Piston for an 80 mm bore, driven forward by 10 bar from behind and returned by a spring. Distances are from the rod's shoulder, forward positive.

- Rod: 20 mm, with a 13.96 mm spigot reaching to -8.8. An M10 screw with a 20 mm washer clamps from behind. O-ring 14 x 1.5 on the spigot.
- Spring: 41.2 mm outside, seated at 0.
- Two snap-in cushions: 62 mm body 2.5 thick, 63.2 mm bead 0.9 high at the back, pads 1 mm high. Pads touch the stops at 7.5 in front and -12.5 behind.
- Round the rim: U-cup 80 x 70 x 4.25, lips to the rear; slit magnet 78 x 70 x 3; slit guide ring, 76 mm inside, 4 wide. The rod's bush is in front, so the guide belongs far back.
- Push on the rod: 4.9 kN. Light and cheap; 3,000 a year.

All the rings can be stretched or sprung on, so one turned piece of 6061 will do, with no stack of discs. Rim, grooves, bore and rod seat are cut in one chucking.

It is 18 mm long, and the pads stand 1 mm beyond each face. The rim is 79.4 mm across, which leaves 0.3 mm round it and backs the seal's heel. From the front the grooves take magnet, seal and guide ring, which puts the guide farthest from the bush.

A 42.5 mm recess, 6.5 mm deep, seats both the spring and the rod's shoulder. Behind it is a 9 mm web. Taken as separate wedges that bend from the shoulder's edge, 10 mm from the axis, out to 40 mm, 10 bar gives 1 x 30² x (2 x 40 + 10)/(6 x 10) = 1,350 N mm per mm, or 6 x 1,350/9² = 100 MPa; the closed ring lowers that.

Each face has a 62 mm recess, 2.5 mm deep, with a 63.6 mm undercut for the cushion's bead. The spigot's O-ring lies in a 16.4 mm groove in the bore.

The model, in CadQuery:

```python
"""Piston. Front face on z = 0. The front recess seats the spring and the rod's shoulder; the washer bears on the floor of the rear one."""

import cadquery as cq

BORE = 80
LEAD = 0.5  # lead-in chamfer
SPRING_SEAT_D = 42.5
SPIGOT_D = 14
PISTON_D, PISTON_L, PISTON_WEB, RIDGE = 79.4, 18, 9, 1.5
MAGNET_BORE = 70
MAGNET_GROOVE_W = 3.1
SEAL_BORE = 70
SEAL_GROOVE_W = 4.5
GUIDE_BORE = 76
GUIDE_GROOVE_W = 4.2
MAGNET_GROOVE_IN = RIDGE
GUIDE_GROOVE_IN = PISTON_L - RIDGE - GUIDE_GROOVE_W
SEAL_GROOVE_IN = GUIDE_GROOVE_IN - RIDGE - SEAL_GROOVE_W
RIM_GROOVES = [(MAGNET_BORE, MAGNET_GROOVE_IN, MAGNET_GROOVE_W), (SEAL_BORE, SEAL_GROOVE_IN, SEAL_GROOVE_W), (GUIDE_BORE, GUIDE_GROOVE_IN, GUIDE_GROOVE_W)]
CUSHION_D = 62
CUSHION_BASE = 2.5
BEAD_GROOVE_D = 63.6
BEAD_GROOVE_W = 1
SPRING_RECESS_L = PISTON_L - CUSHION_BASE - PISTON_WEB
SMALL_GROOVE_D, SMALL_GROOVE_IN, SMALL_GROOVE_W = 16.4, 10, 2  # for the spigot's O-ring


def disc(d, z, width):
    return cq.Workplane("XY", origin=(0, 0, z)).circle(d / 2).extrude(width)


def circles_at(part, places):
    """Circular edges of the part at the given (diameter, z) places."""
    return part.edges("%CIRCLE").filter(
        lambda e: any(abs(e.radius() - d / 2) < 0.01 and abs(e.Center().z - z) < 0.01 for d, z in places)
    )


front_seat, rear_seat = -CUSHION_BASE, CUSHION_BASE - PISTON_L

# Half section through the Z axis, from (radius, z) corners.
piston = (
    cq.Workplane("XZ")
    .polyline([
        (SPIGOT_D / 2, -SPRING_RECESS_L), (SPRING_SEAT_D / 2, -SPRING_RECESS_L), (SPRING_SEAT_D / 2, front_seat), (CUSHION_D / 2, front_seat),
        (CUSHION_D / 2, 0), (PISTON_D / 2, 0), (PISTON_D / 2, -PISTON_L), (CUSHION_D / 2, -PISTON_L), (CUSHION_D / 2, rear_seat),
        (SPIGOT_D / 2, rear_seat),
    ])
    .close()
    .revolve(360, (0, 0, 0), (0, 1, 0))
)
for floor_d, depth, width in RIM_GROOVES:
    groove = cq.Workplane("XY", origin=(0, 0, -depth - width)).circle(BORE / 2).circle(floor_d / 2).extrude(width)
    piston = piston.cut(groove)
for z in (front_seat, rear_seat - BEAD_GROOVE_W):
    piston = piston.cut(disc(BEAD_GROOVE_D, z, BEAD_GROOVE_W))
piston = piston.cut(disc(SMALL_GROOVE_D, -SMALL_GROOVE_IN - SMALL_GROOVE_W, SMALL_GROOVE_W))

piston = circles_at(piston, [(d, z) for d in (PISTON_D, CUSHION_D) for z in (0, -PISTON_L)]).chamfer(LEAD)
piston = circles_at(piston, [(SPRING_SEAT_D, front_seat), (SPIGOT_D, -SPRING_RECESS_L)]).chamfer(LEAD)

result = piston
```
